Design the plate that ties a board-handling gantry and its tray feeder to a flat steel bench, by six M8 bolts at x ±295, y -417, 0 and 417 from its middle. It carries two post feet, 50 x 100, at x -179, y -96 and 334 (each four M8 at ±15, ±40 and two 6 mm pins at ±40 along y); a frame foot on x 248 (M8 at y -175.5, -134, 114, 362, 403.5); risers held by M6 at (-104.5, -210 and 228) and (216.5, -310 and 228); connectors with 32 x 82 bodies at (-179, -225) and (183, -155), each with M4 at ±14, ±51; and an M5 earth screw at (-187, -320). Lifts hang through it, one within 125 x 131 around (21, 112), one within x -82 to 124, y -190 to -33; the gantry pushes 1.1 kN along y, 240 mm up; the room is 700 x 970 mm and 12 are needed a year.

The plate must be flat, join everything in one pattern and let two lifts through. The bench supports it, so it needs little bending strength of its own.

- **Stock:** 6061 tooling plate, 630 x 875 x 10, bought at finished thickness. Only the outline, openings and holes are cut. It weighs about 13 kg.
- **Edges:** the bench holes lie 20 mm from the long edges and 20.5 mm from the short ones.
- **Thickness:** the posts and the frame are screwed from below with countersunk M8. Their heads take 4.5 mm, which leaves 5.5 mm under load and a flush underside on the bench. M6 threads get 10 mm.
- **Load:** 1.1 kN at 240 mm is 264 N m, or 132 N m for each post if it stands alone. Over screws 80 mm apart that is 1650 N, or 825 N on each of two screws.
- **Openings:** 136 x 140 and 214 x 168.5 with R10 corners clear the lifts by at least 4 mm along the sides and 2.2 mm in the corners. The connector cut-outs are 1 mm over the bodies.
- **Pins:** the 6 mm holes are reamed through.

The part in CadQuery (millimetres):

```python
"""Base plate."""

from itertools import product as combinations
import cadquery as cq

m8_clear = 9
dowel_grip = 0.02
base_w, base_l, base_t = 630, 875, 10
bench_x, bench_ys, bench_hole = 295, (-417, 0, 417), 9  # M8 into the bench
post_x = -179
post_ys = (334, -96)
foot_l = 100
socket_places = ((-179, -225), (183, -155))  # for the gantry and for the feeder
socket_body = (32, 82)
earth_place = (-187, -320)
passive_x = 248
passive_y0, passive_y1 = -166, 394
toe_l = 19
lane_x = 21
riser_front = 219
riser_toe = 18
short_riser, long_riser = (-104.5, -201), (216.5, -301)  # x, rear end
store_y = -88
air_y = 112
hanger_t = 12
hanger_x = 91
bar_y = -166.5


def grid(*axes):
    """Every point with one of the given values on each axis."""
    return list(combinations(*(a if isinstance(a, (tuple, list)) else (a,) for a in axes)))


def both(half, middle=0):
    return (middle - half, middle + half)


def row(middle, pitch, count):
    return [middle + pitch * (k - (count - 1) / 2) for k in range(count)]


def span(u0, u1, v0, v1, r):
    """A block as thick as the plate, with rounded corners."""
    return (
        cq.Workplane("XY")
        .moveTo((u0 + u1) / 2, (v0 + v1) / 2)
        .rect(u1 - u0, v1 - v0)
        .extrude(-base_t)
        .edges("|Z")
        .fillet(r)
    )


foot_y = foot_l / 2 - 10
post_screws = [p for y in post_ys for p in grid(both(15, post_x), both(foot_y, y))]
post_dowels = [p for y in post_ys for p in grid(post_x, both(foot_y, y))]
toe_screws = grid(passive_x, (passive_y0 - toe_l / 2, passive_y1 + toe_l / 2))
passive_screws = grid(passive_x, row((passive_y0 + passive_y1) / 2, 248, 3))
socket_screws = [p for x, y in socket_places for p in grid(both(14, x), both(51, y))]
riser_screws = [p for x, y in (short_riser, long_riser) for p in grid(x, (y - riser_toe / 2, riser_front + riser_toe / 2))]

plate = span(*both(base_w / 2), *both(base_l / 2), 2)
plate = plate.cut(span(*both(68, lane_x), *both(70, air_y), 10))  # the lifts pass through
plate = plate.cut(span(*both(hanger_x + hanger_t + 4, lane_x), bar_y - 30, store_y + 60, 10))
for x, y in socket_places:
    plate = plate.cut(span(*both((socket_body[0] + 1) / 2, x), *both((socket_body[1] + 1) / 2, y), 5))

# from the top
dowel_hole = 6 - dowel_grip
plate = (
    plate.copyWorkplane(cq.Workplane("XY"))
    .pushPoints(grid(both(bench_x), bench_ys))
    .hole(bench_hole)
    .pushPoints(riser_screws)
    .hole(6)
    .pushPoints(socket_screws)
    .hole(4)
    .pushPoints([earth_place])
    .hole(5)
    .pushPoints(post_dowels)
    .cskHole(dowel_hole, dowel_hole + 0.6, 90)
)

# flat heads from below, where the local y axis points to -y
underside = cq.Plane(origin=(0, 0, -base_t), xDir=(1, 0, 0), normal=(0, 0, -1))
result = (
    plate.copyWorkplane(cq.Workplane(underside))
    .pushPoints([(x, -y) for x, y in post_screws + passive_screws + toe_screws])
    .cskHole(m8_clear, 2 * 1.12 * 8, 90)
)
```
